We need the left and right leaves of a four-leaf barn door for a stage light: one design, 6,000 a year.

Take the leaf's hinge line as datum. It lies 113 mm from the lens axis. Two M5 studs hold the leaf, 38.5 mm each side of its middle, on the hinge line; each has a 15 mm disc spring that should lie fully on the leaf. The studs' friction resists with 0.34 Nm in all, and must hold the leaf at any angle.

Shut, the left and right leaves have to overlap at the lens axis. The top and bottom leaves hinge 114 mm above and below the middle, 10 mm further forward. With your leaf pointing straight ahead, they must still be able to close in by 25 degrees.

No stray reflections, and no sharp corners for hands. Air up to 40 °C.

The top and bottom leaves decide the outline. A rectangular leaf, 204 mm wide all the way, would stop them after less than 8 degrees. So it keeps that width only for the first 33 mm beyond the hinge line, then narrows to 94 mm at the tip, which lets them close by more than 25.

The tip is 134 mm from the hinge line. Shut, it passes the lens axis by 21 mm, and so does the opposite leaf.

Aluminium 5052-H32, 1 mm thick, keeps the leaf to about 64 g. Its weight then turns the hinge with 0.03 Nm, a tenth of what the studs hold.

Behind the hinge line the sheet goes on for 9 mm, so the 15 mm disc springs lie fully on metal. The stud holes are 5.3 mm.

At 6,000 a year a blanking die pays. Corners are rounded, 8 mm at the hinge edge and 3 mm elsewhere, and the coat is matt black.

CAD program (OpenSCAD, mm):

```openscad
// Side leaf.

$fn = 96;

side_stud = 38.5;
leaf_t = 1;
leaf_heel = 9;
side_leaf = [[102, 0], [102, 42], [47, 143]];

heel_r = 8;
corner_r = 3;
hole_d = 2 * 2.65;
eps = 0.01;

function mirrored(half) = concat(
    half,
    [for (i = [len(half) - 1 : -1 : 0]) if (half[i].x != 0) [-half[i].x, half[i].y]]
);

function unit(v) = v / norm(v);

// Centre of the arc of radius r that rounds corner p between its neighbours a and b
function arc_centre(a, p, b, r) =
    let (u = unit(a - p), v = unit(b - p))
    p + r * (u + v) / abs(cross(u, v));

// Convex outline with large radii at the heel and small ones above it
module outline(points) {
    n = len(points);
    hull()
        for (i = [0 : n - 1]) {
            p = points[i];
            r = p.y > 20 ? corner_r : heel_r;
            translate(arc_centre(points[(i + n - 1) % n], p, points[(i + 1) % n], r))
                circle(r = r);
        }
}

module leaf(half, stud) {
    difference() {
        linear_extrude(height = leaf_t)
            outline(mirrored([for (p = half) [p.x, p.y - leaf_heel]]));

        for (x = [-stud, stud])
            translate([x, 0, -eps])
                cylinder(d = hole_d, h = leaf_t + 2 * eps);
    }
}

leaf(side_leaf, side_stud);
```
